- Carries the drive shaft of a small belt drive and holds its gearmotor to a sheet frame.
- Datum: shaft axis at the frame's rear face. The belt runs 13 mm in front of it.
- Belt pull: up to 35 N, which must not reach the gearmotor.
- Shaft: 5 mm, for two 685 ball bearings (5 × 11 × 5 mm) with a 4.5 mm sleeve between them. Its rear head is 10 mm across and ends 22 mm behind the frame. A set screw in the head, 19.1 mm behind the frame, must be reached from above.
- Gearmotor: its face carries a 1.5 mm high boss and M3 threads 12 mm below the axis, at 0 and 10 mm to the right. The frame has upright slots at the same places.
- A spring 6.5 mm across, straight below the shaft axis and 6 mm behind the frame, lifts the unit with 21 N to tension the belt. Its upper end stands 18 mm below the axis.
- 250 a year.

The belt pulls ahead of the frame, so the first bearing should sit as far forward as it can. I leave only a 1 mm lip in front of it. Its centre is then 16.5 mm from the belt and 9.5 mm from the second bearing, and 35 N of pull loads the two with 96 and 61 N.

Both seats are one straight 10.99 mm bore, made from the rear in a single setting so that they line up. I mill the block from aluminium, which holds that press fit. Behind the seats the bore widens to 11.6 mm for the shaft's head.

A depth of 24 mm leaves 2 mm between head and gearmotor, enough for the boss. The section is 21 × 30 mm. Two 3.4 mm holes let long M3 screws clamp frame, mount and gearmotor together.

A 4 mm hole in the top admits the key. In the underside, a 7 mm cup, 4 mm deep, keeps the spring in place while the mount slides.

The part in CadQuery (millimetres):

```python
"""Motor mount. z = 0 lies on the frame's rear face, and the gearmotor on the far end.

The shaft axis is x = y = 0; y points up and z forward, to the belt."""

import cadquery as cq

CLEAR = {2: 2.4, 2.5: 2.7, 3: 3.4, 4: 4.5, 5: 5.5}
LEAD_IN = 0.4
SHEET_T = 2
WEB_Y = 2.5
WEB_REAR = WEB_Y + SHEET_T
MOTOR_SCREWS = [(0, -12), (10, -12)]
MAIN_BEARING = (5, 11, 5)  # 685
MAIN_SEAT = MAIN_BEARING[1] - 0.01
MOUNT, MOUNT_L, MOUNT_R, MOUNT_LIP, LIP_D, MOUNT_ROOM, KEY_HOLE = (-8, 13, -22, 8), 24, 3, 1, 9, 11.6, 4
SLEEVE_L = 4.5
SEAT_DEPTH = MOUNT_LIP + 2 * MAIN_BEARING[2] + SLEEVE_L
COUPLING_L = 5.8
COUPLING_STEP = 0.7
SHOULDER_Z = COUPLING_L + COUPLING_STEP
DRIVE_SHAFT_Y = WEB_REAR + SEAT_DEPTH + SHOULDER_Z
CUP_D, CUP_DEPTH = 7, 4
SPRING_SEAT_A = 12

KEY_Z = WEB_REAR - DRIVE_SHAFT_Y + COUPLING_L / 2  # where a key reaches the coupling screw
CUP_Z = -SPRING_SEAT_A / 2

x0, x1, y0, y1 = MOUNT
room_z = -SEAT_DEPTH - 1
seat_lead = (MOUNT_ROOM - MAIN_SEAT) / 2

# The stepped shaft bore, as (radius, z) from the lip to the gearmotor
shaft_bore = (
    cq.Workplane("XZ")
    .polyline([
        (0, 0),
        (LIP_D / 2, 0),
        (LIP_D / 2, -MOUNT_LIP),
        (MAIN_SEAT / 2, -MOUNT_LIP),
        (MAIN_SEAT / 2, room_z + seat_lead),
        (MOUNT_ROOM / 2, room_z),
        (MOUNT_ROOM / 2, -MOUNT_L + LEAD_IN),
        (MOUNT_ROOM / 2 + LEAD_IN, -MOUNT_L),
        (0, -MOUNT_L),
    ])
    .close()
    .revolve(360, (0, 0), (0, 1))
)
screw_holes = cq.Workplane("XY").pushPoints(MOTOR_SCREWS).circle(CLEAR[3] / 2).extrude(-MOUNT_L)
key_hole = cq.Workplane("XZ", origin=(0, y1, KEY_Z)).circle(KEY_HOLE / 2).extrude(y1)
spring_cup = cq.Workplane("XZ", origin=(0, y0, CUP_Z)).circle(CUP_D / 2).extrude(-CUP_DEPTH)

mount = (
    cq.Workplane("XY", origin=(x0, y0, -MOUNT_L))
    .box(x1 - x0, y1 - y0, MOUNT_L, centered=False)
    .edges("|Z")
    .fillet(MOUNT_R)
    .cut(shaft_bore)
    .cut(screw_holes)
    .cut(key_hole)
    .cut(spring_cup)
)

result = mount
```
